The head of a small swimming narwhal, in dark wood to match a walnut body; 400 a year. Datum: the neck joint on the spine, x toward the tail, y toward the back of the display, z up.

The chest behind it is 15.5 mm wide and 17.4 mm high at the joint. The two are linked by two nylon cords, 0.7 mm thick and 12 mm long, at y = ±2. Half of each cord belongs in the head, and its 3 mm next to the joint must be free to bend. The cords bottom in their holes and so set a gap of 0.7 mm between the pieces. The neck must bend at least 5° up and down.

A tusk 1.2 mm thick leaves the nose, drooping 12.5° from the spine's line, and needs 6 mm of root. A wire's eye, 2.9 mm across and 0.8 mm thick, carries the head on the +y side at x = -7, z = 1. It turns on a 1 mm pin that is 6 mm long under its head, and tilts by 20°. Weight counts: stay under 3 g.

I rout the head from a walnut stick, nose up, as half an ellipsoid 18 mm long. At the neck it is 15.5 × 17.4 mm, so it matches the chest's width and height. Solid, it weighs under 2 g, so there is no need to hollow it.

The neck face stands 0.35 mm ahead of the joint and falls away by 2° above and below. If the chest does the same, the edges meet at (0.7 + 0.6) / 8.7 = 0.15 rad, more than 8°. The rim is softened by 0.3 mm.

Each cord hole is 0.8 mm wide and ends 6 mm from the joint. It is opened to 1.5 mm up to 3 mm from the joint, so that the cord can bend. The tusk's hole is 1.3 mm wide and 6 mm deep, at the drooped angle.

A 0.8 mm pilot in the flank takes the eye's pin. Its head stops 9.1 mm from the mid-plane, 2 mm off the wood. The eye tilted by 20° needs 1.5 mm, and 4 mm of pin stays in the walnut.

The part in FreeCAD (millimetres):

```python
"""Head."""

import math

import FreeCAD as App
import Part
from FreeCAD import Vector

PIN_PILOT = 0.8
HEAD_LENGTH = 18
GIRTHS = [(15.5, 17.4), (14, 15.4), (10.5, 11.4), (6, 6)]  # width and height at the four joints
GAP, CROWN = 0.7, 4  # between two segments, on the spine; the radius that blends each face's two bevels
SOFTEN = 0.3  # sanded off the edges of the figure
BEVELS = [(2, 2), (4, 6), (5, 3), (6, 2)]  # of the faces at each joint: toward the back, toward the belly
CORD_LENGTH = 12
CORD_FREE = 6
CORD_HOLE = 0.8
CORD_RELIEF = 1.5
CORD_SPREADS = (4, 4, 4, 2.6)
TUSK_RISE = 0.1
TUSK_DROOP = 12.5
TUSK_ROOT, TUSK_HOLE = 6, 1.3
EYES = [(-7, 9.1, 1), (10, 7.2, 1.3), (12, 5.6, 0)]  # under the pins' heads, on head, belly and tail
FLANK_PIN_LENGTH = 6
SIDES = (-1, 1)


def pilot(d, depth, mouth, direction):
    """A drilled hole from the mouth inward, with the drill's point."""
    hole = Part.makeCylinder(d / 2, depth, mouth, direction)
    point = Part.makeCone(d / 2, 0, 0.3 * d, mouth + direction * depth, direction)
    return hole.fuse(point)


def face_line(x, toward, bevels):
    """A segment's end at the joint x, seen from the side: from above the back to below the belly. The segment lies on the side 'toward'."""
    width, reach = GIRTHS[0]
    return [
        Vector(x + toward * (GAP / 2 + abs(z) * math.tan(math.radians(bevel))), -width, z)
        for z, bevel in ((reach, bevels[0]), (0, 0), (-reach, bevels[1]))
    ]


def room_before(rear, bevels):
    """The room that the head has in front of its joint face."""
    top, ridge, bottom = rear
    up = (top - ridge).normalize()
    down = (bottom - ridge).normalize()
    half_turn = math.radians(sum(bevels) / 2)
    setback = CROWN * math.tan(half_turn)
    start = ridge + up * setback
    middle = ridge + (up + down).normalize() * (CROWN * (1 / math.cos(half_turn) - 1))
    end = ridge + down * setback

    crown = Part.Arc(start, middle, end).toShape()
    front = -2 * HEAD_LENGTH
    outline = Part.makePolygon([
        end,
        bottom,
        Vector(front, bottom.y, bottom.z),
        Vector(front, top.y, top.z),
        top,
        start,
    ])
    side = Part.Face(Part.Wire([crown] + outline.Edges))
    return side.extrude(Vector(0, 2 * GIRTHS[0][0], 0))


def rims(segment):
    """The edges between a segment's flanks and its joint faces."""
    return [
        e for e in segment.Edges
        if e.BoundBox.XLength < 3 and math.hypot(e.CenterOfMass.y, e.CenterOfMass.z) > 2
    ]


wide, high = GIRTHS[0]
girth = App.Matrix()
girth.scale(1, wide / 2 / HEAD_LENGTH, high / 2 / HEAD_LENGTH)
head = Part.makeSphere(HEAD_LENGTH).transformGeometry(girth)
head = head.common(room_before(face_line(0, -1, BEVELS[0]), BEVELS[0]))
head = head.makeFillet(SOFTEN, rims(head))

for side in SIDES:
    mouth = Vector(0, side * CORD_SPREADS[0] / 2, 0)
    for d, length in ((CORD_RELIEF, CORD_FREE), (CORD_HOLE, CORD_LENGTH)):
        head = head.cut(pilot(d, length / 2, mouth, Vector(-1, 0, 0)))

droop = math.radians(TUSK_DROOP)
inward = Vector(math.cos(droop), 0, math.sin(droop))
head = head.cut(pilot(TUSK_HOLE, TUSK_ROOT + 1, Vector(-HEAD_LENGTH, 0, TUSK_RISE) - inward, inward))

head = head.cut(pilot(PIN_PILOT, FLANK_PIN_LENGTH, Vector(*EYES[0]), Vector(0, -1, 0)))

result = head
Part.show(result)
```
